On each reversal, a thread grinder turns its lead screw slightly to take up backlash. A double-acting hydraulic piston does this through a gear. Heights are measured from the gear's axis, along the upright piston.

- Gear: 36 teeth, module 1.5, 20 degrees, 22 mm wide, its axis 34 mm from the piston's. It turns 18 degrees.
- Guide: bore 22 mm, from -37 to 27.
- Cylinders: bore 20 mm, from 28 up to a floor at 45, and from -38 down to a floor at -55. Each has a 2.5 mm lead-in at its mouth.
- The upper floor ends the upward stroke. A screw with its tip at -54.5 ends the downward stroke.
- Seals: glide rings for a groove 15.1 mm in diameter and 2.2 mm wide. They must stay in the cylinders, past the lead-ins.
- Oil at 20 bar, on either end in turn.
- Yearly need: 40.

The stroke follows from the gear: 18 degrees on a 27 mm pitch radius is 8.5 mm. Between the two stops that leaves a piston 91 mm long.

I turn it from 42CrMo4, cut the rack on a milled flat, then nitride and grind it, since it both slides and carries teeth. The middle, 21.97 mm in diameter and 55 mm long, runs in the guide. The ends are 19.6 mm, so only the rings touch the cylinders. The grooves are centred 3.5 mm from each end, which keeps both rings past the lead-ins over the whole stroke.

The pitch line lies 34 - 27 = 7 mm from the piston's axis and the flat at 8.5 mm. The gear dips into the flat over 12.7 mm each way, and the piston moves down 8.5 mm. The nine tooth gaps are therefore set off centre, towards the top. Oil pressure gives 2 x 314 = 628 N on teeth about 14 mm wide.

The part in build123d (millimetres):

```python
"""Rack piston."""

from math import pi, radians, tan
from build123d import *

RACK_M = 1.5
RACK_TEETH = 36
RACK_X = -34
RACK_BORE, PISTON_BODY, PISTON_ENDS = 22, (-28, 27), (-46, 45)
ADD = Mode.ADD
CUT = Mode.SUBTRACT
FORE = (1, 0, 0)
RIGHT = (0, 1, 0)
UP = (0, 0, 1)


def about(middle, width):
    return middle - width / 2, middle + width / 2


def inset(span, by):
    return span[0] + by, span[1] - by


def across(axis, station):
    """The sketch plane square to an axis; its coordinates are (y, z), (x, z) or (x, y)."""
    return {"X": Plane.YZ.offset(station), "Y": Plane.XZ.offset(-station), "Z": Plane.XY.offset(station)}[axis]


def outline(plane, corners):
    """A polygon of (u, v) or (u, v, radius) corners."""
    with BuildSketch(plane) as sketch:
        Polygon(*[c[:2] for c in corners], align=None)
        for u, v, *radius in corners:
            if radius and radius[0]:
                fillet(sketch.vertices().sort_by_distance((u, v, 0))[0], radius[0])
    return sketch.sketch


def rect(u, v, r=0):
    return [(u[0], v[0], r), (u[1], v[0], r), (u[1], v[1], r), (u[0], v[1], r)]


def push(sketch, axis, span, mode=ADD):
    extrude(sketch, amount=span[1] - span[0], dir={"X": FORE, "Y": RIGHT, "Z": UP}[axis], mode=mode)


def prism(axis, span, corners, mode=ADD):
    push(outline(across(axis, span[0]), corners), axis, span, mode)


def block(x, y, z, mode=ADD, r=0):
    prism("Z", z, rect(x, y, r), mode)


def turned(corners, mode=ADD, axis=Location()):
    """A solid of revolution from (radius, station) corners."""
    revolve(outline(Plane.XZ, corners).moved(axis), Axis.Z.located(axis), mode=mode)


def stepped(start, *steps, bore=0, edge=0.5, mode=ADD, axis=Location()):
    """A shaft or ring from (diameter, end) steps, with its two ends chamfered."""
    corners, z = [], start
    for d, end in steps:
        corners += [(d / 2, z), (d / 2, end)]
        z = end
    if edge:
        first, last = corners[0][0], corners[-1][0]
        corners = [(first - edge, start), (first, start + edge), *corners[1:-1], (last, z - edge), (last - edge, z)]
    turned([(bore / 2, start), *corners, (bore / 2, z)], mode, axis)


PISTON_RINGS, RACK_FLAT, RACK_GAPS, RACK_LINE = inset(PISTON_ENDS, 3.5), (-19, PISTON_BODY[1] + 1.5), range(-3, 6), -RACK_X - RACK_M * RACK_TEETH / 2
GLIDE_RING = (20, 15.1, 2.2)

line, pitch = RACK_LINE, pi * RACK_M
root, tip = (pitch / 4 + 0.05 + h * tan(radians(20)) for h in (-1.25 * RACK_M, 4))
with BuildPart() as piston:
    stepped(PISTON_ENDS[0], (GLIDE_RING[0] - 0.4, PISTON_BODY[0]), (RACK_BORE - 0.03, PISTON_BODY[1]), (GLIDE_RING[0] - 0.4, PISTON_ENDS[1]))
    for z in PISTON_RINGS:
        turned(rect((GLIDE_RING[1] / 2, GLIDE_RING[0]), about(z, GLIDE_RING[2])), CUT)
    block((line + RACK_M, RACK_BORE), about(0, RACK_BORE), RACK_FLAT, CUT)
    for k in RACK_GAPS:
        prism("Y", about(0, 22), [(line - 1.25 * RACK_M, k * pitch - root), (line + 4, k * pitch - tip), (line + 4, k * pitch + tip), (line - 1.25 * RACK_M, k * pitch + root)], CUT)

result = piston.part
```
